- Origin: on the floor under the middle of a toy car's front axle; y to the tail, z up, right side at −x.
- Job: the body's right wall with its window, printed.
- Chassis wall inside, face at x −80.5, with 5 mm rivet holes at (15, 28) and (106, 29).
- A 4 mm axle tube passes at (0, 27.5). A 5.4 mm wheel shaft at (84, 27.5) is already there when the body is lowered on.
- The top cover runs from bumper (−77, 30) to windscreen foot (−23, 68) and top (18, 103), then on radius 102 to the tail. Half widths there: 55, 81, 63 and 79. The bonnet brings its own tab.
- Rear panel: inner face y 122.5.
- Mudguard tongue: 0.5 thick, radius 31.5 about (82.5, 26.5), 97° to 133° up from the tail direction. Mirror tongue: 5.5 wide at (−6, 77).
- Flat size within 302 × 251 mm; 50,000 a year.

The wall is one piece of 0.5 mm printed card, die-cut and creased, about 230 × 110 mm flat.

A crease along the belt line leans the window in by 29°, which brings the half width from 81 mm to the roof's narrower edge. Ahead of the windscreen's foot the wall has a slight 4° crease, then curves in at radius 50 to meet the bumper.

It has five glue tabs, 10 mm deep: one along the windscreen, two short ones under the roof's arc, a flange for the rear panel and one behind the bumper.

The wheel shaft is in place first, so its slot is open at the sill. It is 7 mm wide, which leaves 0.8 mm each side of the shaft. The tube gets a 4.6 mm hole.

A die can't clear a slit as thin as the tongues. Both slits are 1.1 mm wide at the ends, where they hold the tongue, and swell to 3.2 mm between.

The part in CadQuery (millimetres):

```python
"""Right side."""

from math import asin, cos, degrees, radians, sin, tan
import cadquery as cq

CARD = 0.5  # glossy card of the body
CORNER_R = 2  # corners of tabs and flaps
SLOT_MIN = 3.2  # the narrowest hole that the die clears
SLIT_END = 2 * CARD + 0.1
WHEEL_R = 27.5
WHEELBASE = 84
SIDE_X = 81
SILL_Z = 14.5
TAIL_Y = 123
COWL_Y, COWL_Z = -23, 68  # foot of the windscreen
SCREEN_L, SCREEN_ANGLE = 54, 40
BONNET_FLAT, BONNET_ANGLE = 18.5, 20
BONNET_R, BONNET_SWEEP = 68, 40
NOSE_FLAT = 2.5  # between the bonnet's curve and the bumper
ROOF_R, ROOF_ANGLE = 102, 17  # its slope where it leaves the windscreen
BELT_ANGLE = 2  # the belt line rises toward the tail
WINDOW_LEAN = 29
WING_CREASE, WING_FLAT = 4, 14  # each side is creased under the foot of the windscreen
WING_R, WING_SWEEP = 50, 52  # and then curves in toward the nose
TAB = 10  # depth of the glue tabs
ROOF_TABS = (2, 26)  # where they lie on the roof's arc, from its crown
ROOF_TAB_SWEEP = 6
GUARD_Y = 82.5
GUARD_Z = 26.5
GUARD_R = 31.5
GUARD_TONGUE_FROM, GUARD_TONGUE_SWEEP = 97, 36  # goes through the side, and keeps the arch off the wheel
MIRROR_Y, MIRROR_UP = 0, 9.5  # its crease, on the window panel
MIRROR_NOSE = 6
MIRROR_TONGUE_W = 5.5
RIVET_HOLE = 5
BODY_RIVETS = ((15, 28), (106, 29))  # y and z, behind the wheels
SHAFT_SLOT = 7  # open upward in the chassis and downward in the body
TUBE_D = 4


def polar(r, angle):
    return cq.Vector(r * cos(radians(angle)), r * sin(radians(angle)))


def setback(angle, t):
    """How far the crease begins before the sharp corner of the outer faces."""
    return 2 * t * tan(radians(angle / 2))


COWL = cq.Vector(COWL_Y, COWL_Z)
BROW = COWL + polar(SCREEN_L, SCREEN_ANGLE)
ROOF_START = BROW + polar(setback(SCREEN_ANGLE - ROOF_ANGLE, CARD) + 2 * CARD, ROOF_ANGLE)
ROOF_CENTRE = ROOF_START + polar(ROOF_R, ROOF_ANGLE - 90)
ROOF_END_ANGLE = degrees(asin((TAIL_Y - 0.1 - ROOF_CENTRE.x) / ROOF_R))
BONNET_START = COWL - polar(BONNET_FLAT, BONNET_ANGLE)
BONNET_CENTRE = BONNET_START + polar(BONNET_R, BONNET_ANGLE - 90)
NOSE_ANGLE = BONNET_ANGLE + BONNET_SWEEP
NOSE = BONNET_CENTRE + polar(BONNET_R, 90 + NOSE_ANGLE) - polar(NOSE_FLAT, NOSE_ANGLE)
WING_START = cq.Vector(SIDE_X, COWL_Y) + polar(WING_FLAT, -90 - WING_CREASE)
WING_CENTRE = WING_START - polar(WING_R, -WING_CREASE)
WING_ANGLE = WING_CREASE + WING_SWEEP


def roof(angle, below=0.0):
    """(y, z) of the roof, that many degrees behind its crown."""
    return ROOF_CENTRE + polar(ROOF_R - below, 90 - angle)


def belt_z(y):
    return COWL_Z + (y - COWL_Y) * tan(radians(BELT_ANGLE))


def window_x(p):
    """Half width of the cabin at the profile point p."""
    return SIDE_X - (p.y - belt_z(p.x)) * cos(radians(BELT_ANGLE)) * tan(radians(WINDOW_LEAN))


def under_bonnet(y):
    """Height at which the side ends under the bonnet."""
    below = CARD + 0.1
    if y > BONNET_START.x:
        return COWL_Z + (y - COWL_Y) * tan(radians(BONNET_ANGLE)) - below / cos(radians(BONNET_ANGLE))
    return BONNET_CENTRE.y + ((BONNET_R - below) ** 2 - (y - BONNET_CENTRE.x) ** 2) ** 0.5


def right_of(a, b):
    """Unit vector to the right of the edge a-b."""
    along = (b - a).normalized()
    return cq.Vector(along.y, -along.x)


def turned(plane, angle, radius):
    """The plane of the panel that follows a crease along the x axis of plane; radius is that of the outer face."""
    a = radians(angle)
    origin = plane.toWorldCoords((0, radius * sin(a), radius * (1 - cos(a))))
    return cq.Plane(origin, plane.xDir, plane.zDir * cos(a) - plane.yDir * sin(a))


def bend(plane, length, angle, radius):
    """Card that curves inward from the x axis of plane."""
    upright = cq.Plane(plane.origin, plane.xDir, plane.yDir * -1)
    return (
        cq.Workplane(upright)
        .rect(length, CARD, centered=False)
        .revolve(angle, (0, radius), (1, radius))
    )


def crease(plane, a, b, angle):
    """Folds the board at its edge a-b. Gives the next panel's plane (origin at a, x along the edge) and the fold."""
    a, b = plane.toWorldCoords(a), plane.toWorldCoords(b)
    edge = cq.Plane(a, b - a, plane.zDir)
    return turned(edge, angle, 2 * CARD), bend(edge, (b - a).Length, angle, 2 * CARD)


def bow(plane, radius, sweep, top):
    """Curves the card inward from the x axis of plane, up to the edge that top(angle) gives. Gives the next panel's plane and the curve."""
    sections = []
    for a in [sweep * k / 10 for k in range(11)]:
        p = turned(plane, a, radius)
        corners = ((-1, 0, -1), (top(a), 0, -1), (top(a), 0, CARD + 1), (-1, 0, CARD + 1))
        sections.append(cq.Wire.makePolygon([p.toWorldCoords(c) for c in corners], close=True))
    outline = cq.Solid.makeLoft(sections)
    return turned(plane, sweep, radius), bend(plane, 200, sweep, radius).intersect(cq.Workplane(obj=outline))


def panel(plane, corners):
    """A flat panel with straight edges."""
    return cq.Workplane(plane).polyline(corners).close().extrude(CARD)


def flap(plane, length, depth, slant=0.0):
    """A flap with rounded free corners, on the plane that a crease gives."""
    outline = (
        cq.Sketch()
        .polygon([(0, 0), (length, 0), (length - slant, depth), (slant, depth), (0, 0)])
        .vertices(">Y")
        .fillet(CORNER_R)
    )
    return cq.Workplane(plane).placeSketch(outline).extrude(CARD)


def slit(plane, a, b, sag=0.0):
    """Takes a tongue that lies on the right of the edge a-b; sag bows that edge to the left."""
    right = right_of(a, b)
    middle = (a + b) * 0.5 - right * sag
    c, d = b + right * SLIT_END, a + right * SLIT_END
    hole = cq.Workplane(plane).moveTo(a.x, a.y)
    hole = hole.threePointArc(middle, b) if sag else hole.lineTo(b.x, b.y)
    return (
        hole.lineTo(c.x, c.y)
        .threePointArc(middle + right * SLOT_MIN, d)
        .close()
        .extrude(2, both=True)
    )


def belt_edge():
    """Ends of the belt line's crease on the side, as (y, z)."""
    drop = setback(WINDOW_LEAN, CARD)
    return [cq.Vector(y, belt_z(y) - drop) for y in (COWL_Y + 3.5, TAIL_Y - 3)]


def window_plane():
    """Outer face of the right window panel; x runs back along the belt line."""
    a, b = belt_edge()
    return turned(cq.Plane((-SIDE_X, a.x, a.y), (0, b.x - a.x, b.y - a.y), (1, 0, 0)), WINDOW_LEAN, 2 * CARD)


side, cabin = cq.Plane.named("YZ", (-SIDE_X, 0, 0)), window_plane()
front, back = belt_edge()
tail, cowl_back = TAIL_Y - CARD - setback(90, CARD), setback(WING_CREASE, CARD)
foot, cowl = (COWL_Y + cowl_back, SILL_Z), (COWL_Y + cowl_back, under_bonnet(COWL_Y))


def on_cabin(p):
    q = cabin.toLocalCoords(cq.Vector(-window_x(p), p.x, p.y))
    return cq.Vector(q.x, q.y)


def tab_root(p, q):
    """Crease of a tab that lies under the top skin from p to q, and its angle."""
    angle = degrees(cabin.zDir.getAngle(cq.Vector(0, q.y - p.y, p.x - q.x)))
    a, b = on_cabin(p), on_cabin(q)
    shift = right_of(a, b) * setback(angle, CARD)
    return a + shift, b + shift, angle


def wing_top(angle):
    return under_bonnet(WING_CENTRE.y - WING_R * sin(radians(WING_CREASE + angle))) - SILL_Z


under_screen = [COWL + polar(s, SCREEN_ANGLE) + polar(CARD, SCREEN_ANGLE - 90) for s in (12, SCREEN_L - 6)]
pillar = tab_root(*under_screen)  # the pillar is a glued tab, so that every blank fits the kit's box
tabs = [tab_root(roof(a - ROOF_TAB_SWEEP / 2, CARD), roof(a + ROOF_TAB_SWEEP / 2, CARD)) for a in ROOF_TABS]
arc = [
    on_cabin(roof(a, 2 * CARD))
    for a in (
        -ROOF_ANGLE,
        (ROOF_TABS[0] - ROOF_ANGLE) / 2,
        sum(ROOF_TABS) / 2,
        (ROOF_TABS[1] + ROOF_END_ANGLE) / 2,
        ROOF_END_ANGLE - 2,
    )
]

shaft_slot = (
    cq.Workplane(side)
    .moveTo(WHEELBASE, SILL_Z)
    .box(SHAFT_SLOT, 2 * (WHEEL_R - SILL_Z) + SHAFT_SLOT, 4)
    .edges("|X")
    .fillet(SHAFT_SLOT / 2 - 0.1)
)
middle, half = GUARD_TONGUE_FROM + GUARD_TONGUE_SWEEP / 2, GUARD_TONGUE_SWEEP / 2 + 0.3
guard_ends = [cq.Vector(GUARD_Y, GUARD_Z) + polar(GUARD_R + 0.1, middle + s * half) for s in (1, -1)]
part = (
    cq.Workplane(side)
    .polyline([foot, (tail, SILL_Z), (tail, back.y), back, front, cowl])
    .close()
    .moveTo(0, WHEEL_R)
    .circle((TUBE_D + 0.6) / 2)
    .pushPoints(BODY_RIVETS)
    .circle(RIVET_HOLE / 2)
    .extrude(CARD)
    .cut(shaft_slot)
    .cut(slit(side, *guard_ends, sag=GUARD_R * (1 - cos(radians(half)))))
)

# window panel and its tabs
window_panel = (
    cq.Workplane(cabin)
    .moveTo(arc[0].x, arc[0].y)
    .threePointArc(arc[1], tabs[0][0])
    .lineTo(tabs[0][1].x, tabs[0][1].y)
    .threePointArc(arc[2], tabs[1][0])
    .lineTo(tabs[1][1].x, tabs[1][1].y)
    .threePointArc(arc[3], arc[4])
    .polyline([((back - front).Length, 0), (0, 0), (0, 1.5), *pillar[:2]], includeCurrent=True)
    .close()
    .extrude(CARD)
)
mirror_ends = [
    cq.Vector(MIRROR_Y - MIRROR_NOSE - 0.1 - front.x, MIRROR_UP + s * (MIRROR_TONGUE_W / 2 + 0.1)) for s in (-1, 1)
]
_, fold = crease(side, front, back, WINDOW_LEAN)
part = part.union(fold).union(window_panel).cut(slit(cabin, *mirror_ends))
for a, b, angle in (pillar, *tabs):
    root, fold = crease(cabin, a, b, angle)
    part = part.union(fold).union(flap(root, (b - a).Length, TAB, slant=2))

# flange for the rear panel
root, fold = crease(side, (tail, back.y), (tail, SILL_Z), 90)
part = part.union(fold).union(flap(root, back.y - SILL_Z, TAB, slant=3))

# front wing and its flange behind the bumper
wing, fold = crease(side, foot, cowl, WING_CREASE)
flat = WING_FLAT - cowl_back
part = part.union(fold).union(
    panel(wing, [(0, 0), (cowl[1] - SILL_Z, 0), (wing_top(0), flat), (0, flat)])
)
tip, curve = bow(cq.Plane(wing.toWorldCoords((0, flat)), wing.xDir, wing.zDir), WING_R, WING_SWEEP, wing_top)
reach = (tip.origin.y - NOSE.x - CARD) / cos(radians(WING_ANGLE)) - setback(90 - WING_ANGLE, CARD)
high = NOSE.y - SILL_Z - CARD
part = part.union(curve).union(
    panel(tip, [(0, 0), (wing_top(WING_SWEEP), 0), (high, reach), (0, reach)])
)
root, fold = crease(tip, (0, reach), (high, reach), 90 - WING_ANGLE)
part = part.union(fold).union(flap(root, high, TAB, slant=1))

result = part
```
